Change gears in the feed box of a gear hobbing machine are 24 mm wide with a 30 mm bore, and where a shaft end or sleeve has a place without a gear, a spacer must fill it so that the end washer still holds the stack. At two of the four places an 8 mm key stays in its seat and stands 3 mm out of the 30 mm seat; at two, one of them keyed, the spacer presses on the inner ring of a 6206 bearing, about 40 mm across. A gear of up to 77 teeth, module 2.5, may turn on a parallel shaft 120 mm away, the box is oily, and 240 spacers a year are needed.

A gear of 77 teeth has a tip radius of 2.5 x 39.5 = 98.75 mm, which leaves 21.25 mm beside it on a shaft 120 mm away. That limits this ring: at 41 mm outside diameter it passes the gear by 0.75 mm.

Its length is 24 mm, the same as a change gear's, so gear and spacer can trade places when the feed is changed. The 1 mm chamfers narrow the end faces to 39 mm, so against a bearing the ring touches only the inner race.

The keyway is there because the key stays behind when its gear is taken off. It leaves 1.8 mm of wall at its corners, which is enough, as the ring carries clamping force and no torque. One pattern with a keyway serves all four places.

It is turned from C45 and broached. At most an end face brushes a washer, so it is neither hardened nor ground.

CAD program (CadQuery, mm):

```python
"""Gear spacer."""

import cadquery as cq

SLIP = 0.02
FEED_BORE = 30
FEED_WIDTH = 24
SPACER_D = 41  # spacer and washer on the idle reverse shaft clear a gear of 77 teeth on the other
KEY_SIZES = [(65, (20, 12, 7.5, 4.9, 36)), (44, (14, 9, 5.5, 3.8, 45)), (38, (12, 8, 5, 3.3, 36)), (30, (10, 8, 5, 3.3, 25)), (22, (8, 7, 4, 3.3, 22))]


def key_section(d):
    """DIN 6885: width, height, depth in the shaft, depth in the hub, and the length used here."""
    return next(row for over, row in KEY_SIZES if d > over)


def keyed_bore(d, length):
    width, _, _, depth, _ = key_section(d)
    keyway = cq.Workplane("XY").box(d / 2 + depth, width + SLIP, length, centered=(False, True, False))
    return cq.Workplane("XY").circle(d / 2).extrude(length).union(keyway)


def make_gear_spacer():
    spacer = (
        cq.Workplane("XY")
        .circle(SPACER_D / 2)
        .extrude(FEED_WIDTH)
        .faces("<Z or >Z")
        .edges()
        .chamfer(1)
    )
    return spacer.cut(keyed_bore(FEED_BORE, FEED_WIDTH))


result = make_gear_spacer()
```
